The top hatch of a drone hooks into the foam nose by a tongue and is held at the rear by magnets. Design the piece in the nose that receives the tongue. The datum is the middle of the tongue's tip with the hatch shut.

- From its tip the tongue rises aft at 38°. It is 16 mm wide and 2.2 mm thick, tapering over the last 3 mm to 12 × 1.2 mm. It is made of PA12.
- The user fits the hatch by feel, often with gloves, and lifts its rear a few degrees before drawing it out.
- The hatch's seal pushes up on the tongue with about 6 N.
- Room in the foam: 35 mm across, 5 mm ahead of the datum, 9 mm aft, 6 mm below.
- The outer skin passes about 12 mm above the datum. The hatch lies over this piece, which may come no nearer than 1.2 mm to the skin.
- Rain and grit get in. 400 a year.

The tongue needs a close fit when shut and a wide target when it is being fitted, so the slot has two parts.

The inner 7 mm, of which the tongue enters 5 mm, is a throat of 16.6 × 2.6 mm, which leaves 0.3 mm at each side and 0.2 mm above and below. That holds the hatch's front down without rattling much. From there the slot flares by 20° on every side. The flare guides the tongue in, and because the throat is short, the hatch can tilt in it as its rear is lifted.

The slot is blind, and slopes down to its end, where grit and water collect. An end only 0.5 mm past the tongue's tip would soon fill, and could keep the tongue from going home. So the throat runs on to 2 mm past the tip, which still leaves 1.1 mm of wall ahead of it. It has no drain, so the user brushes it out while the hatch is off.

The block is 30 × 11 mm in plan and is glued into a foam pocket, which spreads the 6 N over far more area than the tongue would. Its top is flat, 10 mm above the datum. Only the front edge would come too near the skin there, so it is trimmed to 1.2 mm below it, and the whole top stays clear of the hatch.

A mould for the flared slot would need a slide, or would have to part along its 38°, and 400 a year hardly pay for either. Printed in PA12 it needs no tool. Nylon on nylon is a poor pair for a bearing, but here it carries only 6 N, and slides only when the hatch is fitted or drawn out.

The part in CadQuery (millimetres):

```python
"""Hatch keeper. Its slot flares from a short throat, so that the tongue finds it and the hatch swings up in it.
The origin is the aircraft's, with y aft and z up; the datum, the middle of the tongue's tip, lies at HOOK_TIP."""

import math
import cadquery as cq

TIP_X, KINK_X = 495, 208  # end of the foam; start of the straight outer panel
TAIL_Y, TIP_TAIL_Y = 534, 641  # trailing edge inboard and at the tip
CHORD_PERCENT = (3, 10, 22, 38, 54, 70, 85, 100)
SECTIONS = (
    (0, 0, 39.5, (64, 81.5, 92, 92, 81.5, 69, 65, 61), (18, 6, 1.3, 1.3, 3, 4.5, 5.5, 6.5)),
    (28, 3, 39.5, (63.3, 80.6, 91, 91, 81, 67.5, 60, 47), (18.5, 7, 2, 2, 4, 7.5, 11.5, 18)),
    (48, 10.3, 39, (61.5, 78.8, 88.3, 88.4, 79, 64.5, 48.7, 32), (19.5, 8.8, 3.7, 3.4, 5.6, 10.7, 15.4, 23)),
    (72, 26.3, 38, (58, 74.8, 83, 82.4, 73.3, 57.4, 39.7, 24.5), (20.8, 12, 6.8, 6, 8.3, 13.2, 17.4, 22)),
    (98, 58.7, 36.5, (52.6, 67.8, 75, 73, 64.5, 50, 35, 24.3), (22.6, 15.4, 11, 9.8, 12.2, 16, 19.7, 22.3)),
    (124, 107, 34.5, (47.3, 59.3, 66, 63.7, 56.5, 45, 34.2, 28.6), (24.3, 18.3, 15, 13.6, 15.6, 18.8, 22.2, 26.6)),
    (150, 151.3, 33, (43.2, 52.4, 58.3, 57.6, 51.5, 42.6, 34.8, 32.2), (25.4, 20.4, 17.6, 16.6, 18, 20.8, 24.3, 30.2)),
    (178, 183, 32.2, (40.5, 48.2, 53.4, 54, 49, 41.8, 34.7, 33), (25.8, 21.4, 19, 18.3, 19.2, 22, 25.5, 31)),
    (KINK_X, 211, 31.6, (38.8, 46, 51, 51.8, 47.6, 41, 34.7, 33.4), (25.6, 21.6, 19.3, 18.8, 19.7, 22.4, 26, 31.4)),
    (TIP_X, 489, 22, (26, 30, 33.2, 35, 35, 34.2, 33.6, 33.6), (19, 18, 18, 18.8, 20.8, 23.7, 27.5, 31.6)),
)


def spline(knots, values, first=None, last=None):
    """A cubic spline through the values, with the given end slopes or with free ends."""
    n = len(knots)
    h = [b - a for a, b in zip(knots, knots[1:])]
    d = [(b - a) / s for a, b, s in zip(values, values[1:], h)]
    rows = [[0, 2, 1, 3 * d[0]] if first is None else [0, 1, 0, first]]
    rows += [[h[i], 2 * (h[i - 1] + h[i]), h[i - 1], 3 * (h[i] * d[i - 1] + h[i - 1] * d[i])] for i in range(1, n - 1)]
    rows += [[1, 2, 0, 3 * d[-1]] if last is None else [0, 1, 0, last]]
    for above, row in zip(rows, rows[1:]):
        f = row[0] / above[1]
        row[1], row[3] = row[1] - f * above[2], row[3] - f * above[3]
    m = [0] * (n + 1)
    for i in reversed(range(n)):
        m[i] = (rows[i][3] - rows[i][2] * m[i + 1]) / rows[i][1]

    def at(t):
        i = min(max(sum(k <= t for k in knots) - 1, 0), n - 2)
        s = (t - knots[i]) / h[i]
        return values[i] + h[i] * s * (m[i] + s * (3 * d[i] - 2 * m[i] - m[i + 1] + s * (m[i] + m[i + 1] - 2 * d[i])))

    return at


def spanwise(values):
    """One column of SECTIONS along the span: curved over the body, straight along the outer panel."""
    slope = (values[-1] - values[-2]) / (TIP_X - KINK_X)
    inner = spline([row[0] for row in SECTIONS[:-1]], values[:-1], 0, slope)
    return lambda x: inner(x) if x < KINK_X else values[-2] + slope * (x - KINK_X)


U_KNOTS = [math.sqrt(p / 100) for p in (0, *CHORD_PERCENT)]
U_ROUND = [-u for u in U_KNOTS[:0:-1]] + U_KNOTS
COLUMNS = [spanwise(c) for c in zip(*[(y, *lower[::-1], z, *upper) for _, y, z, upper, lower in SECTIONS])]


def aerofoil(x):
    """Leading-edge station, chord, and height as a function of u."""
    nose, *heights = (column(abs(x)) for column in COLUMNS)
    tail = TAIL_Y + (TIP_TAIL_Y - TAIL_Y) * max(abs(x) - KINK_X, 0) / (TIP_X - KINK_X)
    return nose, tail - nose, spline(U_ROUND, heights)


def skin_point(x, u):
    nose, chord, height = aerofoil(x)
    return cq.Vector(x, nose + chord * u * u, height(u))


def skin_normal(x, u):
    along, round_ = skin_point(x + 0.5, u) - skin_point(x - 0.5, u), skin_point(x, u + 0.001) - skin_point(x, u - 0.001)
    return along.cross(round_).normalized()


def lifted(x, u, lift):
    """The point of the section at x that stands off the skin by lift."""
    n = skin_normal(x, u)
    return skin_point(x, u) + cq.Vector(0, n.y, n.z) * (lift / (1 - n.x**2))


def skin_curve(x, us, lift=0):
    ways = [(lifted(x, u + 0.001, lift) - lifted(x, u - 0.001, lift)) * (1 / 0.002) for u in (us[0], us[-1])]
    return cq.Edge.makeSpline([lifted(x, u, lift) for u in us], tangents=ways, parameters=list(us), scale=False)


def steps(a, b, count):
    return [a + (b - a) * k / count for k in range(count + 1)]


def layer(x0, x1, u0, u1, low, high, pitch=10):
    """The layer between two heights over the skin, on a patch of it; pieces that follow the skin are trimmed from it."""
    wires, us = [], steps(u0, u1, 18)
    for x in steps(x0, x1, round((x1 - x0) / pitch)):
        a, b = skin_curve(x, us, low), skin_curve(x, us, high)
        ends = cq.Edge.makeLine(a.endPoint(), b.endPoint()), cq.Edge.makeLine(b.startPoint(), a.startPoint())
        wires.append(cq.Wire.assembleEdges([a, ends[0], b, ends[1]]))
    return cq.Solid.makeLoft(wires)


PLAY = 0.2
SEAT_DEPTH = 1.2
KEEPER, KEEPER_AT, TONGUE_SLOPE, HOOK_W, HOOK_T = (30, 11, 13), (0, 45, 61), 38, 16, 2.2
HATCH_WAY = (0, math.cos(math.radians(TONGUE_SLOPE)), math.sin(math.radians(TONGUE_SLOPE)))
HOOK_TIP, HOOK_THROAT, HOOK_FLARE = (0, 43, 66), 5, 20
GRIT_ROOM = 2  # the throat runs on past the tongue's tip, where grit collects

wide, thick, flare = HOOK_W + 3 * PLAY, HOOK_T + 2 * PLAY, 2 * KEEPER[1] * math.tan(math.radians(HOOK_FLARE))

# Along the hatch's tongue, which rises aft at TONGUE_SLOPE
hook = (
    cq.Workplane(cq.Plane(origin=HOOK_TIP, xDir=(1, 0, 0), normal=HATCH_WAY))
    .workplane(offset=-GRIT_ROOM)
    .rect(wide, thick)
    .workplane(offset=GRIT_ROOM + HOOK_THROAT)
    .rect(wide, thick)
    .workplane(offset=KEEPER[1])
    .rect(wide + flare, thick + flare)
    .loft(ruled=True)
)

keeper = (
    cq.Workplane("XY", origin=KEEPER_AT)
    .box(KEEPER[0], KEEPER[1], KEEPER[2] + 2, centered=(True, True, False))
    .edges("|Z")
    .fillet(1)
    .cut(cq.Workplane(obj=layer(-20, 20, 0.24, 0.42, -SEAT_DEPTH, 22, 5)))
    .cut(hook)
)

result = keeper
```
